- Job: carry one side of a steel vacuum chamber above the deck of a benchtop plasma cleaner. Two per machine, 400 a year.
- Datum: the chamber's vertical centre plane, the deck's top, and the middle of the lugs fore and aft.
- Deck: 2 mm sheet with captive M6 threads 88 from the centre plane, at ±85 fore and aft. A 25 mm square tube runs under the deck, centred at 110.
- Chamber: side wall at 105, underside 51.5 above the deck. Two lugs, each 40 long and 5 thick, reach from the wall out to 131. Their undersides are 68.5 above the deck, with 6.6 holes at 122 and ±85.
- Lug screws go in from above; nobody can reach underneath by then.
- Worst load: 350 N down on one lug, when someone leans on the open door.
- Dry indoor air.

The deck threads lie inboard of the lug holes, so a Z section joins them: foot inward under the chamber, top flange outward under the lugs. It is laser cut and bent from 2 mm galvanised sheet, 220 long, which covers both lugs.

The web stands at 110, directly over the tube, so the weight goes into the frame and not into the deck sheet. It also clears the chamber wall by 4 mm.

A lug hangs from the wall on its inner side, so it bears first where the flange becomes flat, 3 mm from the web's middle. With only the lug's 40 mm of bend working, 350 x 3 / (40 x 2² / 6) = 39 MPa, well under the sheet's yield of about 140.

The top flange has 8.7 holes for pressed-in M6 nuts, since the lug screws come from above. The foot has plain 6.6 holes.

CAD program (build123d, mm):

```python
"""Chamber bearer. A Z section from the deck to the chamber's lugs. The origin lies on the deck's top under the web's middle, 110 from the chamber's centre plane, and midway between the lugs; x points outward"""

import math
from build123d import *

UP = (0, 0, 1)
CUT = Mode.SUBTRACT


def row(count, pitch, middle=0):
    """Evenly spaced places about a middle."""
    return [middle + (k - (count - 1) / 2) * pitch for k in range(count)]


CLEAR = {3: 3.4, 4: 4.5, 5: 5.5, 6: 6.6, 8: 9, 10: 11}
CLINCH = {3: (4.2, 6.3, 1.5), 4: (5.4, 7.9, 2), 6: (8.7, 11, 4)}  # hole, body, height
CROSS_Z = 230
TUBE = 25
PLATE = 2
DECK_Z = CROSS_Z + TUBE / 2 + PLATE
CH_Z = 401
LUG_Z = -88
LUG_BOLT = 122
LUG_PITCH = 170
BEARER_X, BEARER_FOOT, BEARER_TOP, BEARER_L, BEARER_BOLT = 110, 34, 24, 220, 88


def disc(d, z0, z1, spots=((0, 0),), mode=Mode.ADD, on=Location()):
    """Cylinders or round holes from z0 to z1."""
    with Locations(*[on * Location((x, y, (z0 + z1) / 2)) for x, y in spots]):
        Cylinder(d / 2, abs(z1 - z0), mode=mode)


def folded(line, t, width, r=None):
    """A strip bent along a middle line of (x, z), with inside radius r; its width lies evenly about y = 0."""
    r = r or t
    points = [Vector(p) for p in line]
    ways = [(b - a).normalized() for a, b in zip(points, points[1:])]
    pairs = list(zip(ways[:1] + ways, ways + ways[-1:]))
    shifts = [Vector(UP).cross(a + b) * (t / 2 / (1 + a.dot(b))) for a, b in pairs]
    with BuildPart() as strip:
        with BuildSketch(Plane.XZ) as section:
            Polygon(*[p - s for p, s in zip(points, shifts)], *[p + s for p, s in zip(points, shifts)][::-1], align=None)
            for p, s, (a, b) in list(zip(points, shifts, pairs))[1:-1]:
                inward = s * math.copysign(1, a.cross(b).Z)
                fillet(section.vertices().sort_by_distance(p + inward)[0], r)
                fillet(section.vertices().sort_by_distance(p - inward)[0], r + t)
        extrude(amount=width / 2, both=True)
    return strip.part


top = CH_Z + LUG_Z - DECK_Z
with BuildPart() as bearer:
    add(folded([(-BEARER_FOOT, PLATE / 2), (0, PLATE / 2), (0, top - PLATE / 2), (BEARER_TOP, top - PLATE / 2)], PLATE, BEARER_L))
    disc(CLEAR[6], 0, PLATE, [(BEARER_BOLT - BEARER_X, y) for y in row(2, LUG_PITCH)], CUT)
    disc(CLINCH[6][0], top - PLATE, top, [(LUG_BOLT - BEARER_X, y) for y in row(2, LUG_PITCH)], CUT)

result = bearer.part
```
